- Function: join the plus pole of one battery module to the minus pole of the next.
- The poles are 75 apart, level with each other, 24 across, with M8 threads.
- Both modules are screwed to the same steel bars.
- Current: 314 A continuous, 760 A for 10 s.
- Above the poles there are 22 to an insulating sheet. Screw heads and an insulating cover must fit in there too.
- Closed battery bay; some condensation, vibration from the road.
- 40 a year.

A short link at high current wants little resistance and a clean contact face. I use flat copper, 30 x 4 mm and 105 mm long. A cable would need two crimped lugs in 75 mm, which leaves no length to bend.

The full section carries 314 A at 2.6 A/mm². Beside the 9 mm holes, 84 mm² remain, at 3.7 A/mm². Between the poles the bar has about 0.011 mΩ, so it gives off roughly 1 W.

The 30 mm width covers the whole 24 mm pole. At 4 mm thick, with 8 mm screw heads, the joint stands 12 mm above the poles and leaves 10 mm for the cover.

Holes 1 mm larger than the screws take up the modules' position errors. Corners are rounded at 5 mm so that they do not cut the cover. Tin keeps the contact faces from oxidising in damp air. The outline is laser-cut.

The part in FreeCAD (millimetres):

```python
"""Busbar."""

import FreeCAD as App
import Part
from FreeCAD import Vector

CLEAR = {3: 3.4, 4: 4.5, 5: 5.5, 6: 6.6, 8: 9, 10: 11, 12: 13}  # ISO 273 clearance holes
MODULE_X = (-322.5, -107.5, 107.5, 322.5)
POLE_X = 70
BUSBAR_W = 30
BUSBAR_T = 4


def rounded_block(x, y, z0, z1, r, at=(0, 0)):
    block = Part.makeBox(x, y, z1 - z0, Vector(at[0] - x / 2, at[1] - y / 2, z0))
    corners = [
        e for e in block.Edges
        if abs(e.Vertexes[0].Z - e.Vertexes[-1].Z) > 1e-6
    ]
    return block.makeFillet(r, corners)


BUSBAR_SPAN = MODULE_X[1] - MODULE_X[0] - 2 * POLE_X


def make_busbar():
    bar = rounded_block(BUSBAR_SPAN + BUSBAR_W, BUSBAR_W, 0, BUSBAR_T, 5)
    holes = [
        Part.makeCylinder(CLEAR[8] / 2, BUSBAR_T + 2, Vector(x, 0, -1))
        for x in (-BUSBAR_SPAN / 2, BUSBAR_SPAN / 2)
    ]
    return bar.cut(holes)


result = make_busbar()
Part.show(result)
```
